The control cabinet of a greenhouse machine is a folded shell of 2 mm sheet, 330 mm deep and 580 mm wide, open at the front between two 35 mm lips. It needs a floor, welded in place. The door's foam gasket presses on the front all the way round, on a band from 5 to 20 mm inside the outer edges, so the floor must continue the lips' face across the opening. The mains cable enters through an M20 gland, 227 mm from the back and 212 mm to the hinge side of the middle. An M6 earth stud stands 187 mm from the back and 142 mm to the same side. Nothing heavy rests on the floor, but it must keep out spray. 40 a year.

The gasket decides the shape. A flat plate would offer it only a 2 mm edge, so I fold the front up into a flange 32 mm high, which covers the whole 15 mm band with some to spare. The flange is 508 mm wide and fits between the lips with 1 mm at each end, a gap the weld can close. Reliefs at the ends of the bend let the plate run on under the lips. Each leaves a slot 2 mm wide and 6 mm deep that opens into the cabinet, so the weld must fill these two slots as well, or spray gets in.

The sheet is 2 mm DC01, the same thickness as the shell, so both edges melt evenly in welding, and it folds cleanly with a 2 mm inside radius. The plate covers the full 330 by 580 mm. The laser cuts the 20.5 mm gland hole and the 6.6 mm stud hole before folding. Both are far enough from the walls for a spanner.

The part in OpenSCAD (millimetres):

```openscad
// Cabinet floor, drawn upside down: the flange points to -Z, the back edge lies on x = 0 and the hinge side is toward -Y.

$fn = 96;

CLEAR_6 = 6.6;
COL_IN = 1043;
COL_W = 170;
COL_OUT = COL_IN + COL_W;
LIP = 35;
CAP_FLANGE = 32;
GLAND_HOLE = 20.5;
CAB_W = 330;
CAB_T = 2;
CAB_Y = [-372, 208];
PANEL_Y = (CAB_Y[0] + CAB_Y[1]) / 2;
MAINS_AT = [1440, 130];
EARTH_AT = [1400, 60];

eps = 0.01;

function arc(centre, r, from, to, steps = $fn / 4) =
    [for (i = [0:steps])
        let (a = from + (to - from) * i / steps)
        centre + r * [cos(a), sin(a)]];

// Section of the bent flange in x and z, with the inside radius t.
module folded(width, t) {
    start = width - 3 * t - eps;
    centre = [width - 2 * t, -t];
    polygon(concat(
        [[start, t]],
        arc(centre, 2 * t, 90, 0),
        [[width, t - CAP_FLANGE], [width - t, t - CAP_FLANGE]],
        arc(centre, t, 0, 90),
        [[start, 0]]
    ));
}

module patch(x0, x1, y0, y1, r = 0) {
    offset(r = r)
        translate([x0 + r, y0 + r])
            square([x1 - x0 - 2 * r, y1 - y0 - 2 * r]);
}

// Holes through a flat piece that lies on z = 0.
module through(points, d, t) {
    for (p = points)
        translate([p[0], p[1], -1])
            cylinder(d = d, h = t + 2);
}

// Lies on z = 0 from x = 0 to width; its flange hangs between the shell's lips.
module cap(width, depth, t) {
    tongue = depth / 2 - LIP - 1;
    linear_extrude(t)
        difference() {
            patch(0, width, -depth / 2, depth / 2, 2 * t);
            patch(width - 3 * t, width + 1, -tongue - t, tongue + t);  // bend reliefs
        }
    rotate([90, 0, 0])
        linear_extrude(2 * tongue, center = true)
            folded(width, t);
}

module cabinet_top() {
    cap(CAB_W, CAB_Y[1] - CAB_Y[0], CAB_T);
}

difference() {
    cabinet_top();
    through([[MAINS_AT[0] - COL_OUT, PANEL_Y - MAINS_AT[1]]], GLAND_HOLE, CAB_T);
    through([[EARTH_AT[0] - COL_OUT, PANEL_Y - EARTH_AT[1]]], CLEAR_6, CAB_T);
}
```
